This hub joins a robot's omni wheel to its gearmotor. Measure from the plane where the wheel's inner side bears on it, outward positive.

The motor's 4 mm shaft comes in from −8 mm and ends at 0, with a flat that leaves 3.5 mm. Screw heads on the motor's bracket reach up to −8.85 mm, 5.7 to 11.3 mm from the axis, and the hub must clear them.

The wheel is two equal nylon rows of five rollers, back to back, 21 mm between their outer bearing faces. One is the other turned over, and their rollers must stand 36° apart. Their sockets will follow your shape, inside a ring 14.6 mm across. Each bearing face is the floor of a recess 14.3 mm across and 1 mm deep. An outer disc with a 5.9 × 3.5 mm spigot closes the wheel, held by an M2.5 screw that reaches in to 10.5 mm.

It passes 0.9 N m in a jam and 30 N sideways at +17 mm. Students fit and remove the wheel. 9,000 a year.

Five flats on a 10 mm stem, 4.3 mm from the axis, drive both rows. Each row's lugs will stand 18° from a flat, so the row that is turned over comes out 36° from the other, on whichever flat it lands. The flats also take the torque, with no key.

The stem is exactly 21 mm long. The outer disc then seats on its end, and the M2.5 screw clamps metal and not creeping nylon. A 6 mm seat, 4 mm deep, centres the disc's spigot.

The collar is 14 mm across and 8 mm long. Its bore is blind at 8 mm, so the shaft bottoms and sets the wheel's place, with 0.85 mm left to the bracket's screw heads. Two M3 grub screws at right angles hold the shaft, one of them on the flat.

Aluminium 6061-T6 bar is turned, milled and cross-tapped. The bore is reamed last, after the grub holes have broken into it.

The model, in CadQuery:

```python
"""Wheel hub."""

import math

import cadquery as cq

lead_in = 0.3  # chamfer at the mouth of the spigot's seat
short_edge_r = 96
bracket_t = 2
box_l = 23
shaft_d = 4
shaft_out = 12.5
motor_face_r = short_edge_r - bracket_t - box_l
shaft_end = box_l + shaft_out
wheel_r, row_pitch, rollers = 117, 13, 5
roller_step = 360 / rollers
half_t = 5
recess_h = 1
wheel_half = row_pitch / 2 + half_t
hub_d, hub_collar_l = 14, 8
stem_d = 10
stem_flat_r = 4.3
stem_chamfer = 1
stem_turn = roller_step / 4
clamp_thread_l, clamp_drill_l = 12, 14
grub_z = -4
grub_angles = (0, -90)
counter_seat_d = 6
counter_seat_l = 4
hub_seat = wheel_half - recess_h
stem_l = 2 * hub_seat  # the outer disc seats on the stem, so the screw clamps metal
hub_bore_l = shaft_end - (wheel_r - motor_face_r - hub_seat - hub_collar_l)  # the shaft bottoms, and the collar stays clear of the bracket's screw heads

stem_corner_r = stem_flat_r / math.cos(math.radians(roller_step / 2))
stem_corner_angles = [math.radians(stem_turn + i * roller_step) for i in range(rollers)]
flats = (
    cq.Workplane("XY")
    .polyline([(stem_corner_r * math.cos(a), stem_corner_r * math.sin(a)) for a in stem_corner_angles])
    .close()
    .extrude(stem_l)
)
collar = (
    cq.Workplane("XY")
    .circle(hub_d / 2)
    .extrude(-hub_collar_l)
    .faces("<Z")
    .edges()
    .chamfer(0.5)
)
hub = (
    cq.Workplane("XY")
    .circle(stem_d / 2)
    .extrude(stem_l)
    .faces(">Z")
    .edges()
    .chamfer(stem_chamfer)
    .intersect(flats)
    .union(collar)
)
hub = (
    hub.faces(">Z")
    .workplane(origin=(0, 0, 0))
    .cskHole(counter_seat_d, counter_seat_d + 2 * lead_in, 90, depth=counter_seat_l)
    .faces(">Z")
    .workplane(origin=(0, 0, 0))
    .cboreHole(2.05, 2.5, clamp_thread_l, depth=clamp_drill_l)
    .faces("<Z")
    .workplane(origin=(0, 0, 0))
    .cskHole(shaft_d, shaft_d + 2 * 0.4, 90, depth=hub_bore_l)
)

grub = cq.Workplane("YZ", origin=(0, 0, grub_z)).circle(3 / 2).extrude(hub_d / 2)
for a in grub_angles:
    hub = hub.cut(grub.rotate((0, 0, 0), (0, 0, 1), a))

result = hub
```
